This hub joins the magnet ring of a flat motor to the sun shaft of a gear stage and passes 4.4 N m at peak; 160 a year are wanted. Measured along the axis from the magnet ring's open end, the ring offers a seat of 81 mm bore from 0 to 2 mm, and a sealed ball bearing, 12 mm bore and 5 mm wide, sits from 5.1 to 10.1 mm. The shaft carries 12 spline teeth (module 0.5, shift +0.4, tips cut to 6.5 mm) up to 9.6 mm, while the fixed windings begin at 2.7 mm and a carrier boss with a 19 mm bore begins at 4.1 mm.

Only 2.7 mm is free under the windings, so the hub is a flat 2 mm disc that fills the magnet ring's seat and is glued there. In the middle it steps up through an 18 mm boss and a 14 mm shoulder, which passes inside the carrier's bore, to an 11.98 mm seat on which the bearing is bonded.

The torque goes through a broached spline, pressed onto the shaft's own teeth. At 3 mm radius it carries 4.4 / 0.003 = 1,470 N. Twelve flanks of about 0.54 × 8.8 mm share that at 26 MPa, which 7075-T6 bears easily. A 0.8 mm lead-in guides the shaft.

Six 19 mm windows lighten the disc and leave 6 mm spokes and a 6 mm rim. Turning the seats and boring from one axis keeps the magnets running true.

CAD program (FreeCAD, mm):

```python
"""Knee rotor hub. The magnet ring's open end, from which the brief measures, lies at z = -28; z runs from there into the ring."""

import math

import FreeCAD as App
import Part
from FreeCAD import Vector

LEAD = 0.3  # lead-in chamfers
SLIP = 0.04  # pilots and bonded seats, off the shaft
MOUNT_ANGLES = range(30, 360, 60)
YOKE_ID = 81
HUB_TOP, HUB_WEB, HUB_END, HUB_BOSS = -24.4, -26, -28, 18
HUB_WINDOW, HUB_WINDOW_AT = 19, 25
MODULE = 0.5
BACKLASH = 0.03
SUN_TEETH, SHIFT = {"hip": 18, "knee": 12}, {"hip": 0.3, "knee": 0.4}
SPLINE_TOP, SPLINE_ADDENDUM, SPLINE_PRESS, SPLINE_LEAD = -18.4, 0.1, 0.02, 0.8  # the sun's teeth run on, cut down, as a spline that is pressed into the rotor's hub
POST_END = -17.9
SMALL_W = 5
HUB_D = 12
HUB_SHOULDER = 14
HUB_SLIP = 0.02

Z = Vector(0, 0, 1)


def polar(r, angle, z=0):
    return Vector(r * math.cos(math.radians(angle)), r * math.sin(math.radians(angle)), z)


def turned(points):
    """A turned solid from (diameter, z) pairs."""
    outline = [Vector(d / 2, 0, z) for d, z in points]
    return Part.Face(Part.makePolygon(outline + outline[:1])).revolve(Vector(), Z, 360)


def gear_outline(teeth, shift, addendum=1, dedendum=1.25, thinned=BACKLASH):
    """Involute teeth of 20 degrees, the first on +x."""
    alpha, r = math.radians(20), MODULE * teeth / 2
    base, tip, root = r * math.cos(alpha), r + MODULE * (addendum + shift), r - MODULE * (dedendum - shift)

    def involute(a):
        return math.tan(a) - a

    def half(at):
        return math.degrees((math.pi / 2 + 2 * shift * math.tan(alpha) - thinned / MODULE) / teeth + involute(alpha) - involute(math.acos(min(base / at, 1))))

    edges = []
    for k in range(teeth):
        rise, fall = [[polar(at, 360 * k / teeth + way * half(at)) for at in (root, (root + tip) / 2, tip)] for way in (-1, 1)]
        edges += [
            Part.Arc(*rise).toShape(),
            Part.LineSegment(rise[2], fall[2]).toShape(),
            Part.Arc(*fall[::-1]).toShape(),
            Part.LineSegment(fall[0], polar(root, 360 * (k + 1) / teeth - half(root))).toShape(),
        ]
    return Part.Face(Part.Wire(edges))


def sun_tips(gears, addendum=1):
    return MODULE * (SUN_TEETH[gears] + 2 * (addendum + SHIFT[gears]))


def hub_bore(gears):
    """The spline: tight on tips and flanks, clear of the roots."""
    start, length = Vector(0, 0, HUB_END), SPLINE_TOP - HUB_END
    outline = gear_outline(SUN_TEETH[gears], SHIFT[gears], thinned=BACKLASH + SPLINE_PRESS / 2)
    teeth = outline.translated(start).extrude(Z * length)
    tips = Part.makeCylinder((sun_tips(gears, SPLINE_ADDENDUM) - SPLINE_PRESS) / 2, length, start)
    tips.rotate(Vector(), Z, 180 / SUN_TEETH[gears])  # the seam lies between two teeth
    return [teeth.common(tips), Part.makeCylinder(sun_tips(gears, -1) / 2, length, start)]


gears = "knee"

shoulder = POST_END - SMALL_W
yoke_seat = YOKE_ID - SLIP
pilot = HUB_D - HUB_SLIP
hub = turned([
    (0, HUB_END),
    (yoke_seat, HUB_END),
    (yoke_seat, HUB_WEB - LEAD),
    (yoke_seat - 2 * LEAD, HUB_WEB),
    (HUB_BOSS, HUB_WEB),
    (HUB_BOSS, HUB_TOP),
    (HUB_SHOULDER, HUB_TOP),
    (HUB_SHOULDER, shoulder),
    (pilot, shoulder),
    (pilot, SPLINE_TOP - LEAD),
    (pilot - 2 * LEAD, SPLINE_TOP),
    (0, SPLINE_TOP),
])

windows = [Part.makeCylinder(HUB_WINDOW / 2, HUB_TOP - HUB_END, polar(HUB_WINDOW_AT, a, HUB_END)) for a in MOUNT_ANGLES]
for tool in windows + hub_bore(gears):
    hub = hub.cut(tool)

lead_r = (sun_tips(gears, -1) - 0.2) / 2
hub = hub.cut(Part.makeCone(lead_r, lead_r + SPLINE_LEAD, SPLINE_LEAD, Vector(0, 0, SPLINE_TOP - SPLINE_LEAD)))

result = hub.removeSplitter()
Part.show(result)
```
